Cooling water flows in a ring-shaped space round a roadheader's gearbox nose, between a tube of 609.6 mm outside diameter and a jacket of 647.7 mm inside diameter, closed by flanges 605.5 mm apart. Inlet and outlet are 22 mm pipes in the jacket, only 16° from each other and 60 mm from one flange, and this part has to make the water go the long way round; it must be in place before the jacket is slid on over it from the end. The jacket is rolled from 6.35 mm plate, and its seam stays open, 1.7 mm wide, until it is in place. The supply gives up to 1 MPa, a little leakage past the part does no harm, and the shop builds four noses a year.

Water takes the shortest way, and here that is 90 mm from pipe to pipe. A straight bar along the nose, halfway between the two, blocks it. The water then has to travel 344° round, about 1.9 m.

The ring-shaped gap is 19.05 mm, which is a stock width of flat bar. So the part is S355 bar of 19.05 × 6.35 mm, stood on edge and sawn to 605.5 mm, and needs no other work. It is welded to the inner tube, and the jacket slides over it. The bar fills the gap with no play, but on one side of the tube only, so the jacket is held a few millimetres off centre, clear of the bar, while it slides on. In place, the jacket is drawn down on the bar and its seam is welded.

The full 1 MPa never acts across the bar, because both its sides are in the same flow. So 6.35 mm is enough, and it leaves about 30 mm free beside each pipe. No seal is needed along the jacket.

CAD program (FreeCAD, mm):

```python
"""Jacket baffle."""

import FreeCAD as App
import Part
from FreeCAD import Vector

T3 = 3.04
T6 = 6.35
T19 = 19.05
MOTOR_PLATE_S = 3080
NOSE_END = 4030
CASE_PLATE, MOTOR_SPACER, THICK_SPACER, THIN_SPACER, SECOND_RING, NOSE_FLANGE = 50, 15.5, 37.6, 12, 101, 75.4  # the gear case's plates, ground on both faces
CASE_S = MOTOR_PLATE_S + CASE_PLATE
RING1_S = CASE_S + MOTOR_SPACER
DAM_S = RING1_S + CASE_PLATE + THICK_SPACER
RING2_S = DAM_S + T3 + THIN_SPACER
NOSE_S = RING2_S + SECOND_RING
NOSE_LENGTH = NOSE_END - NOSE_S - NOSE_FLANGE


def make_jacket_baffle():
    return Part.makeBox(T19, T6, NOSE_LENGTH, Vector(-T19 / 2, -T6 / 2, 0))


result = make_jacket_baffle()
Part.show(result)
```
